The stator of a motor's angle sensor has to be turned by hand until it is aligned, then clamped so that it stays there. Three equal clamps do this.

The sensor sits in a recess. Its flange is 52 mm across and stands 2 mm above the surrounding face; above the flange its body is 46 mm across. M3 threaded holes are ready in that face, on a 60 mm circle about the shaft. A circuit board starts at radius 38 mm, so the clamps must stay inside that.

Loads are small: the sensor weighs 150 g and sees only the machine's vibration. The chamber is closed and dry, at up to about 110 °C. Need: 9,000 a year.

A round clamp needs no orienting, so this is a small stepped washer: a 7 mm foot under a 13 mm lip, with a 3.4 mm hole for the M3 screw.

The screw stands at radius 30 mm. The lip therefore reaches in to 23.5 mm, which puts 2.5 mm of it over the sensor's flange and keeps 0.5 mm from the body. Outward it ends at 36.5 mm, inside the board's edge. The foot ends 0.5 mm outside the flange, so the sensor turns freely while the screws are slack.

The foot is 1.8 mm high against a flange that stands 2 mm proud. The lip lands on the flange first, and the clamp then tips by about 1.5° until the foot's outer edge meets the face. The flange's edge lies 4 mm from the screw and the foot's outer edge 3.5 mm, so about half of the screw's pull (3.5 / 7.5) goes into the clamping. At a modest 500 N a screw, the three still press on the flange with about 700 N, against a sensor that weighs 1.5 N. The lip is 2 mm thick. The piece is turned, drilled and parted off from free-cutting steel bar in one setting, then zinc plated.

The part in CadQuery (millimetres):

```python
"""Resolver claw."""

import cadquery as cq

CLEAR = {2.5: 2.9, 3: 3.4, 4: 4.5, 5: 5.5, 6: 6.6}
CHAMBER_Z = 198
RESOLVER_Z = 192
RESOLVER_FLANGE_T = 8
CLAW_D = 7
CLAW_LIP_D = 13
CLAW_LIP_T = 2
CLAW_GAP = 0.2  # under the foot, so that the lip bears first

CLAW_H = RESOLVER_Z + RESOLVER_FLANGE_T - CHAMBER_Z - CLAW_GAP

claw = (
    cq.Workplane("XY")
    .circle(CLAW_D / 2)
    .extrude(CLAW_H)
    .faces(">Z")
    .workplane()
    .circle(CLAW_LIP_D / 2)
    .extrude(CLAW_LIP_T)
    .faces(">Z")
    .workplane()
    .hole(CLEAR[3])
)

result = claw
```
